In a robot's wrist drive, this part holds the motor's stator, the rotor's rear bearing and the brake in line with the reducer. z = 0 is the joint's output face. Sizes in mm.

- Front: a plate at z = 36.5, outside 70, with a 50 pilot 1.5 high. Eight M3 screws on a 64 circle, from 22.5°.
- The barrel bears on the part at z = 40.5 and slides over everything behind through a 56 bore, 6.5 long.
- Stator: 50 × 8, at z = 48 to 56. Windings, 46.8 across, stand out 4 at each end. Its flat lead, with an 11.5 × 5.2 plug, must leave rearward at 165°.
- Bearing: 32 × 7, at z = 63 to 70, fixed both ways. A retainer presses from behind and seats at z = 71.
- Brake: three M3 screws on a 43 circle at 105°, 225° and 345°.
- A rear cover needs a 51 pilot, 6 long, ending at z = 71.
- Motor peak 0.5 N m. 900 a year.

The air gap depends on stator and bearing being concentric, so both seats belong in one piece. I turn it from 6061, which also carries the motor's heat to the barrel.

The stator is bonded into a 50.05 mm bore against a 0.8 mm shoulder at z = 56. At peak the bond sees 500 / (2π × 25² × 8) = 0.016 MPa, so it needs no screws. Behind the shoulder the bore is 48.4 mm, clear of the windings.

The end wall is 9.5 mm thick, to hold the whole bearing. A 1.5 mm lip stops it in front and the retainer behind. The brake's screws thread into the same wall. Six 6 mm holes lighten it.

Outside, a 70 mm flange takes the reducer's screws, and a pilot just under 56 mm centres the barrel. Behind it the body is 55 mm, which leaves a 2.5 mm wall round the stator. A window 14 mm wide at 165° lets the plug out rearward, and the barrel slides over the lead.

The part in build123d (millimetres):

```python
"""Motor housing 14."""

import math
from dataclasses import dataclass
from build123d import *

@dataclass(frozen=True)
class Rear:
    """What sits behind the motor. J1 to J3 have one set, the wrist joints another"""
    name: str
    wall: float  # where the motor housing's end wall begins
    bearing: float  # bore of the rear ball bearing
    bore: float  # through the rotor shaft
    brake_d: float
    brake_circle: float
    brake_torque: float
    clip: tuple  # DIN 471 circlip behind that bearing: groove, width, height of its lugs, and the gap between them
    boss: float  # round the output flange's mouth; the arm's is wide enough for a harness anchor
    relief: float  # of the holes that lighten the end wall
    lap: float  # of the rear cover's skirt on its pilot
    setback: float = 0  # the same pieces stand this much further back behind a long motor

    bearing_z = property(lambda r: r.wall + BEARING_LIP)
    clip_z = property(lambda r: r.bearing_z + BEARING_W)
    case_end = property(lambda r: r.wall + END_WALL)
    back = property(lambda r: r.case_end + RETAINER_T)  # the face that the brake stands on
    skirt_z = property(lambda r: r.case_end - r.lap)
    brake_back = property(lambda r: r.back + BRAKE_L)
    ring_z = property(lambda r: r.brake_back + RING_GAP)
    shaft_end = property(lambda r: r.ring_z + RING_HUB)
    reader_z = property(lambda r: r.brake_back + READER_POST)
    plate_z = property(lambda r: r.reader_z + BOARD_T)  # underside of the rear cover's plate
    end_bearing_z = property(lambda r: r.plate_z + END_FLOAT)
    tube_end = property(lambda r: r.end_bearing_z + END_BEARING_W - TUBE_LIP)
    pad_z = property(lambda r: r.plate_z + REAR_PLATE)
    board_z = property(lambda r: r.pad_z + PAD_T)
    board_top = property(lambda r: r.board_z + BOARD_T)
    bearing_seat = property(lambda r: r.bearing + BEARING_RISE + RETAIN)
    retainer_bore = property(lambda r: r.bearing + BEARING_RISE - 3)
    cover_bore = property(lambda r: r.brake_d + 1)
    relief_circle = property(lambda r: (r.bearing + BEARING_RISE + r.cover_bore) / 2)
    slot_floor = property(lambda r: r.brake_d / 2 - 3)
    brake_seat = property(lambda r: r.bearing - 1)
    brake_flats = property(lambda r: r.bearing - 2.4)
    ring_seat = property(lambda r: r.bearing - 3)


@dataclass(frozen=True)
class Size:
    """A joint size: its barrel and cap, and the catalogue sizes of its reducer and motor"""
    n: int  # reducer size
    ratio: int  # as sold; with the flexspline held, the motor makes one turn more
    rear: Rear
    barrel: float
    centre: float  # output face to the branch's axis
    cap_top: float  # and to the cap's end
    cap_short: float  # the cap's depth on the branch's side
    cap_long: float  # and opposite it
    gear_d: float
    gear_spigot: float
    gear_width: float
    gear_length: float
    gear_shaft: float
    gear_bore: float
    out_circle: float
    out_screws: int
    screws: int  # on the reducer's outer circle, and on the output flange's rim
    motor_d: float
    stack: float
    winding: float  # end windings stand out by this
    stator_bore: float
    stator_rim: float
    rotor_bore: float
    stack_z: float
    lip_seal: float  # outside of the seal at the output end
    v_ring: tuple  # its height and its fitted width
    wave: tuple  # the wave washer's bore, sheet and working height
    case_wall: float = 2.5  # of the motor housing, behind its pilot
    magnet_over: float = 2  # the rotor stands out of the stack by this
    nest: float = 0  # depth of a recess in the motor housing's end wall, in which a long motor's end windings lie round the rear bearing

    r = property(lambda j: j.barrel / 2)
    pitch_d = property(lambda j: 2.54 * j.n)
    gear_circle = property(lambda j: j.gear_d - 6)
    gear_back = property(lambda j: GEAR_Z + j.gear_width)
    shaft_end = property(lambda j: GEAR_Z - BEARING_W + j.gear_length)
    case_z = property(lambda j: j.gear_back + ADAPTER_T)
    case_pilot = property(lambda j: j.motor_d + 6)
    case_d = property(lambda j: j.motor_d + 2 * j.case_wall)
    collar_z = property(lambda j: j.case_z + 1)
    set_screw_z = property(lambda j: j.collar_z + 4)
    rotor_z = property(lambda j: j.stack_z - j.magnet_over)
    rotor_end = property(lambda j: j.stack_z + j.stack + j.magnet_over)
    coil_room = property(lambda j: j.motor_d - 2 * j.stator_rim + 1.6)
    nest_z = property(lambda j: j.rear.wall + j.nest)
    step_z = property(lambda j: j.nest_z + 2.5)  # where the motor housing narrows to the rear cover's pilot
    window_floor = property(lambda j: j.stator_bore / 2 + 2)
    window_z = property(lambda j: j.stack_z + j.stack + 1)
    front_seat = property(lambda j: j.gear_shaft + BEARING_RISE)
    washer_z = property(lambda j: GEAR_Z - BEARING_W - j.wave[2])
    v_ring_z = property(lambda j: OUTER_RING_Z - j.v_ring[1])
    ledge = property(lambda j: j.case_z + CASE_FLANGE)  # the barrel's inner flange, which carries the drive
    ledge_back = property(lambda j: j.ledge + LEDGE_T)
    bundle_x = property(lambda j: j.gear_circle / 2 + SPACER_AF / 2 + BUNDLE_R)  # where the harness lies on the post beside the branch
    cap_seat = property(lambda j: j.barrel - 2 * SEAT_WALL)
    seat_z = property(lambda j: j.ledge_back + 6)
    spot_d = property(lambda j: j.gear_circle + 7)
    rim_circle = property(lambda j: j.gear_d + 6)
    rim_d = property(lambda j: j.gear_d + 12)
    skirt = property(lambda j: j.barrel - 2 * SEAT_WALL)
    link_pilot = property(lambda j: j.gear_d - 4)
    dowel_angle = property(lambda j: 180 / j.screws)
    slant = property(lambda j: math.degrees(math.atan((j.cap_long - j.cap_short) / j.barrel)))
    cap_z = property(lambda j: j.cap_top - (j.cap_short + j.cap_long) / 2)


WRIST_REAR = Rear("wrist", wall=61.5, bearing=20, bore=14, brake_d=50, brake_circle=43, brake_torque=0.3, clip=(19, 2.6, 4, 3.6), boss=17, relief=6, lap=6)
S14 = Size(14, 100, WRIST_REAR, barrel=88, centre=60, cap_top=146, cap_short=20, cap_long=72, gear_d=70, gear_spigot=50, gear_width=23.5, gear_length=52.5, gear_shaft=20, gear_bore=14,
           out_circle=44, out_screws=8, screws=8, motor_d=50, stack=8, winding=4, stator_bore=35, stator_rim=1.6, rotor_bore=26, stack_z=48, lip_seal=26, v_ring=(5, 7), wave=(26.4, 0.4, 1.6))
GEAR_Z, OUTER_RING_Z = 10, 22  # the reducer's output face, and the face of its fixed ring
BEARING_W, BEARING_RISE = 7, 12  # series 6800: width, and outside less bore
END_BEARING_W = 4
END_FLOAT = 0.25
TUBE_LIP = 0.8
ADAPTER_T, CASE_FLANGE, END_WALL, LEDGE_T = 3, 4, 9.5, 6.5
BEARING_LIP = 1.5
RETAINER_T = 2
NEST_BOSS = 40  # round the rear bearing, inside the end windings
LEAD_ANGLES = {"encoder": 45, "motor": 165, "brake": 285}  # where the drive's three leads lie
WINDOW_W = 14
SLOT_CORNER = 5
BRAKE_L = 14
RING_GAP = 0.5
RING_HUB = 5
READER_POST = 15
REAR_PLATE = 5.5
PAD_T = 0.5
BOARD_T = 1.6
SPACER_AF = 5.5  # across the flats of all M3 spacers
SLEEVE_BORE = 4.6
SLEEVE_WALL = 1
SLEEVE_SQUEEZE = 0.2
BUNDLE_R = SLEEVE_BORE / 2 + SLEEVE_WALL - SLEEVE_SQUEEZE
PLAY = 0.03
BOND = 0.05
RETAIN = 0.02
LEAD_IN = 0.4
CLEAR = {2: 2.4, 3: 3.4, 4: 4.5, 6: 6.6, 8: 9}
SEAT_WALL = 2.5  # of the barrel, where it is bored for the cap's ribs and round the reducer


def half_section(*corners, plane=Plane.XZ):
    """A closed outline through corners (diameter, z). A third number breaks that corner: a chamfer, or a radius if negative."""
    with BuildSketch(plane) as sketch:
        Polygon(*[(c[0] / 2, c[1]) for c in corners], align=None)
        for d, z, edge in (c for c in corners if len(c) > 2):
            corner = sketch.vertices().sort_by_distance((d / 2, z, 0))[0]
            chamfer(corner, edge) if edge > 0 else fillet(corner, -edge)
    return sketch.sketch


def ring(inner, outer, z0, z1):
    return half_section((inner, z0), (outer, z0), (outer, z1), (inner, z1))


def polar(circle, angle, z=0):
    return Vector(circle / 2 * math.cos(math.radians(angle)), circle / 2 * math.sin(math.radians(angle)), z)


def spaced(count, start=0):
    return [start + k * 360 / count for k in range(count)]


def around(circle, angles, z, down=False):
    """Places on a circle at height z, looking along +z, or along -z."""
    return [Pos(polar(circle, a, z)) * Rot(180 * down, 0, 0) for a in angles]


BRAKE_ANGLES = spaced(3, 105)
RELIEF_ANGLES = [LEAD_ANGLES[lead] + aside for lead in ("encoder", "brake") for aside in (-30, 0, 30)]  # between the brake's screws


def lead_way(angle, floor, width, z0, z1):
    """A slot from outside in to the radius floor, with the round corners that a mill leaves."""
    with BuildPart() as slot:
        with BuildSketch(Plane.XY.offset(z0).rotated((0, 0, angle))):
            with Locations((floor, 0)):
                RectangleRounded(30, width, SLOT_CORNER, align=(Align.MIN, Align.CENTER))
        extrude(amount=z1 - z0)
    return slot.part


def case_blank(j):
    """The motor housing as turned."""
    r, bore, rim = j.rear, j.motor_d + BOND, j.coil_room
    seat, end, pilot_end = r.bearing_seat, r.case_end, j.ledge_back + 1
    with BuildPart() as case:
        revolve(half_section((bore, j.case_z, LEAD_IN), (j.gear_d, j.case_z, 0.3), (j.gear_d, j.ledge, 0.3), (j.case_pilot - PLAY, j.ledge), (j.case_pilot - PLAY, pilot_end), (j.case_d, pilot_end + 1),
                             (j.case_d, j.step_z, LEAD_IN), (r.cover_bore - PLAY, j.step_z, -0.8), (r.cover_bore - PLAY, end, LEAD_IN), (seat, end, 0.3), (seat, r.bearing_z),
                             (r.retainer_bore, r.bearing_z), (r.retainer_bore, r.wall, 0.3), (rim, r.wall), (rim, j.stack_z + j.stack), (bore, j.stack_z + j.stack)), Axis.Z)
    return case.part


def winding_nest(j):
    """Inner and outer diameter, mouth and floor of the recess for the end windings."""
    return NEST_BOSS, j.coil_room, j.rear.wall, j.nest_z


j = S14

r, end = j.rear, j.rear.case_end
with BuildPart() as case:
    add(case_blank(j))
    if j.nest:
        revolve(ring(*winding_nest(j)), Axis.Z, mode=Mode.SUBTRACT)
    with Locations(*around(j.gear_circle, spaced(j.screws, 180 / j.screws), j.ledge)):
        Hole(CLEAR[3] / 2, CASE_FLANGE)
    with Locations(*around(r.brake_circle, BRAKE_ANGLES, end)):
        Hole(1.5, END_WALL)  # M3
    with Locations(*around(r.relief_circle, RELIEF_ANGLES, end)):
        Hole(r.relief / 2, END_WALL)
    add(lead_way(LEAD_ANGLES["motor"], j.window_floor, WINDOW_W, j.window_z, end), mode=Mode.SUBTRACT)

result = case.part
```
